- Holds the ball nut that lifts a saw's ram, and carries the rubber buffers that end the stroke.
- Datum: the screw's axis, y toward the saddle.
- Ball nut: enters from above. Body 50 in diameter and 40 long, flange 80, six M8 screws on a 65 circle at 45, 90, 135, 225, 270 and 315 degrees. It must be able to centre itself on the screw before it is tightened.
- Saddle: flat face at y 74. Four M10 bolts come through it from behind, spaced 50 across and 24 in height.
- The bracket passes through an upright slot 88 wide in the ram's plate, which lies from y 47 to 67. The slot's ends strike the buffers, one above and one below, each with an M8 stud 13 long.
- Load: 6 kN up or down in service, 12 kN at peak.
- 120 a year.

This is a short, heavily loaded cantilever, so I mill it from a solid S235 block, 80 x 122 x 50. The 80 width leaves 4 mm on each side in the slot.

At the saddle the peak moment is 12 x 0.074 = 0.89 kN m. On 80 x 50 that is 27 MPa. Tipping about the lower edge puts about 11 kN on each upper M10 bolt, a third of what a class 8.8 bolt bears. Their threads are 23 deep.

The nut's bore is 50.6, not a fit. The 0.6 play lets the nut settle on the screw, and then six M8 screws in threads 16 deep clamp it by its flange. A close bore would force the screw sideways if the bracket sat slightly off.

One M8 thread right through at y 57 takes both buffer studs. That is the middle of the ram plate's thickness, so the slot's ends meet the buffers squarely.

CAD program (build123d, mm):

```python
"""Nut bracket."""

import math
from build123d import *

UP = (0, 0, 1)
DOWN = (0, 0, -1)
RIGHT = (1, 0, 0)
FRONT = (0, -1, 0)


def grid(dx, dy, x=0, y=0):
    """The corners of a rectangle about (x, y), anticlockwise."""
    return [(x + i * dx / 2, y + j * dy / 2) for i, j in ((-1, -1), (1, -1), (1, 1), (-1, 1))]


def polar(r, angle, x=0, y=0):
    return x + r * math.cos(math.radians(angle)), y + r * math.sin(math.radians(angle))


G14, G12 = 13.157, 20.955  # ISO 228 pipe threads G1/4 and G1/2
PITCH = {4: 0.7, 5: 0.8, 6: 1, 8: 1.25, 10: 1.5, 12: 1.75, 16: 2, 20: 2.5, G14: 1.337, G12: 1.814}
TAP_DRILL = {4: 3.3, 5: 4.2, 6: 5, 8: 6.8, 10: 8.5, 12: 10.2, 16: 14, 20: 17.5, G14: 11.8, G12: 19}
RAIL = {35: dict(w=34, h=29, waist=25, top=55, gap=7.5, block=(112, 70), steel=80, holes=50, deep=12),
        30: dict(w=28, h=26, waist=20.5, top=45, gap=6, block=(97, 60), steel=70, holes=40, deep=10)}  # ISO 12090
LEAD_IN = 0.8
SEAT = 1
PAD_SEAT = 18
PLATE = 25  # thickness of the saddle's plate
BRIDGE_Y = 870
SADDLE_BACK = BRIDGE_Y - PAD_SEAT - RAIL[35]["top"] + SEAT
SADDLE_FACE = SADDLE_BACK - PLATE
FRONT_RIB_T = 35
RAM_T = 20
Z_SEAT = 3
RAM_BACK = SADDLE_FACE + Z_SEAT - RAIL[30]["top"] + SEAT
RAM_FACE = RAM_BACK - RAM_T
SUPPORT_CENTRE = 48
SCREW_Y = RAM_FACE + SEAT - SUPPORT_CENTRE
NUT_D = 50
NUT_BOLTS = [polar(32.5, a) for a in (45, 90, 135, 225, 270, 315)]
NUT_BRACKET = (80, 50)
NUT_NOSE = 48
NUT_BRACKET_BOLTS = grid(50, 24)
Z_BUFFER_Y = 57
NUT_REACH = SADDLE_FACE - FRONT_RIB_T + SEAT - SCREW_Y
NUT_BORE = NUT_D + 0.6  # the nut centres itself on the screw, next to the screw's support, before it is tightened


def at(x=0, y=0, z=0, up=UP, turn=0):
    """A place whose z points along up; laid on its side, its y points to the sky."""
    along = RIGHT if abs(up[2]) == 1 else Vector(UP).cross(Vector(up))
    return Location(Plane((x, y, z), x_dir=along, z_dir=up)) * Rot(0, 0, turn)


def level(spots, z):
    return [(x, y, z) for x, y in spots]


def about(size, middle=0):
    return middle - size / 2, middle + size / 2


def block(xs, ys, zs, mode=Mode.ADD):
    with Locations(tuple(sum(v) / 2 for v in (xs, ys, zs))):
        Box(*(abs(v[1] - v[0]) for v in (xs, ys, zs)), mode=mode)


def rods(d, spots, length, way=UP, mode=Mode.ADD):
    with Locations(*[at(*spot, up=way) for spot in spots]):
        Cylinder(d / 2, length, align=(Align.CENTER, Align.CENTER, Align.MIN), mode=mode)


def drilled(d, spots, depth, way):
    rods(d, spots, depth, way, Mode.SUBTRACT)


def through(d, spots=((0, 0),)):
    with Locations(*spots):
        Hole(d / 2)


def tapped(size, spots, depth, way):
    """Blind threads, with the tap drill three pitches deeper."""
    drilled(size, spots, depth, way)
    drilled(TAP_DRILL[size], spots, depth + 3 * PITCH[size], way)


def bored(d, top, spot=(0, 0)):
    """A through bore with a lead-in on the top face."""
    with Locations((*spot, top)):
        CounterSinkHole(d / 2, d / 2 + LEAD_IN, counter_sink_angle=90)


w, h = NUT_BRACKET
with BuildPart() as part:
    block(about(w), (-NUT_NOSE, NUT_REACH), (0, h))
    bored(NUT_BORE, h)
    tapped(8, level(NUT_BOLTS, h), 16, DOWN)
    through(8, [(0, Z_BUFFER_Y)])
    tapped(10, [(x, NUT_REACH, h / 2 + z) for x, z in NUT_BRACKET_BOLTS], 23, FRONT)

result = part.part
```
